This part closes the outer side of a robot's hub motor, turns with the rim and carries one wheel bearing. Distances are outward from the wheel's middle plane.
- Rim: flat face at 20 mm inside a 129 mm recess; 101 mm bore down to 14 mm; six M4 threads on a 112 mm circle.
- Bearing: 20 × 37 × 9 mm, from 13 to 22 mm, its outer ring tight in this part. It may see about 960 N.
- Inside, standing still: windings, and over them a sensor board up to 21.1 mm, between radii 24.5 and 46 mm.
- On the axle's end a 19 mm encoder board with screw heads up to 26.1 mm. It reads a magnet, 6 × 3 mm, on the turning axis, with its face at 27 mm.
- Water and dust must stay out, and the motor must open again.
- 240 a year.

Everything here is round and must run true with the bearing, so I turn it from 6061 bar, drill the six holes and anodise it.

A flange of 126 × 3 mm lies in the rim's recess. A 100.95 mm spigot centres it in the 101 mm bore, and its groove takes a 1.5 mm O-ring. Screws and O-ring let the motor be opened.

The bearing sits in a 44 mm hub with a 36.97 mm bore, 0.03 mm tight; 960 N presses its seat by about 3 MPa. The hub's 22 mm radius passes the sensor board with 2.5 mm to spare. Round it, a 94 mm wide chamber goes up to 26 mm, 4.9 mm above the board, under a 3 mm dome.

Beyond the bearing a 31 mm recess clears the encoder board. The magnet's pocket ends at 30 mm, which would break through the dome's face at 29, so a 32 mm boss rises there to 32 mm.

The model, in CadQuery:

```python
"""Outer cover."""

import cadquery as cq

CLEAR = {2: 2.2, 3: 3.4, 4: 4.5, 5: 5.5, 6: 6.6, 8: 9}
LEAD_IN = 0.5
SLIP = 0.05  # play of a pilot, off the shaft
RIM_CORE = 40
RIM_STEP = 101
COVER_D, COVER_T, DOME_D, DOME_Z, DOME_ROOM, DOME_WALL = 126, 3, 100, 29, 94, 3
COVER_BOLTS = 112
COVER_SCREWS = 6
COVER_CLOCK = 25
SPIGOT_Z = 14.5
O_DEEP = 1.2
O_SLOT = 2.15
O_Z = 17.2
BOSS_D = 32
BOSS_Z = 32
OUTER, OUTER_Z, OUTER_HUB = (20, 37, 9), 13, 44  # 6904
RING_PRESS = 0.03
SENSOR_ROOM, SENSOR_Z, MAGNET = 31, 27, (6, 3)

CORE_Z = RIM_CORE / 2
FLANGE_Z = CORE_Z + COVER_T
CEILING_Z = DOME_Z - DOME_WALL
SPIGOT_D = RIM_STEP - SLIP

OUTER_TOP = OUTER_Z + OUTER[2]
OUTER_SEAT = OUTER[1] - RING_PRESS
OUTER_COVER_PROFILE = [
    (OUTER_SEAT / 2, OUTER_Z),
    (OUTER_HUB / 2, OUTER_Z),
    (OUTER_HUB / 2, SPIGOT_Z),
    (SPIGOT_D / 2, SPIGOT_Z),
    (SPIGOT_D / 2, CORE_Z),
    (COVER_D / 2, CORE_Z),
    (COVER_D / 2, FLANGE_Z),
    (DOME_D / 2, FLANGE_Z),
    (DOME_D / 2, DOME_Z),
    (BOSS_D / 2, DOME_Z),
    (BOSS_D / 2, BOSS_Z),
    (0, BOSS_Z),
    (0, SENSOR_Z),
    (SENSOR_ROOM / 2, SENSOR_Z),
    (SENSOR_ROOM / 2, OUTER_TOP),
    (OUTER_SEAT / 2, OUTER_TOP),
]


def circles(*places):
    """A filter for the round edges of such (diameter, z)."""
    return lambda e: e.geomType() == "CIRCLE" and any(
        abs(e.radius() - d / 2) < 1e-3 and abs(e.Center().z - z) < 1e-3 for d, z in places
    )


cover = cq.Workplane("XZ").polyline(OUTER_COVER_PROFILE).close().revolve(360, (0, 0, 0), (0, 1, 0))
cover = (
    cover.edges()
    .filter(circles((OUTER_SEAT, OUTER_Z), (SPIGOT_D, SPIGOT_Z), (COVER_D, FLANGE_Z)))
    .chamfer(LEAD_IN)
)
cover = cover.edges().filter(circles((DOME_D, FLANGE_Z), (BOSS_D, DOME_Z))).fillet(1)
cover = cover.edges().filter(circles((DOME_D, DOME_Z))).fillet(3)
cover = cover.edges().filter(circles((BOSS_D, BOSS_Z))).fillet(1.5)

o_groove = (
    cq.Workplane("XY", origin=(0, 0, O_Z - O_SLOT / 2))
    .circle(RIM_STEP / 2 - O_DEEP + 5)
    .circle(RIM_STEP / 2 - O_DEEP)
    .extrude(O_SLOT)
)
# room for the windings and the Hall board
room = cq.Workplane("XY").circle(DOME_ROOM / 2).circle(OUTER_HUB / 2).extrude(CEILING_Z)
magnet = cq.Workplane("XY", origin=(0, 0, SENSOR_Z)).circle(MAGNET[0] / 2 + 0.05).extrude(MAGNET[1])
screws = (
    cq.Workplane("XY")
    .polarArray(COVER_BOLTS / 2, COVER_CLOCK, 360, COVER_SCREWS)
    .circle(CLEAR[4] / 2)
    .extrude(BOSS_Z)
)

result = cover.cut(o_groove).cut(room).cut(magnet).cut(screws)
```
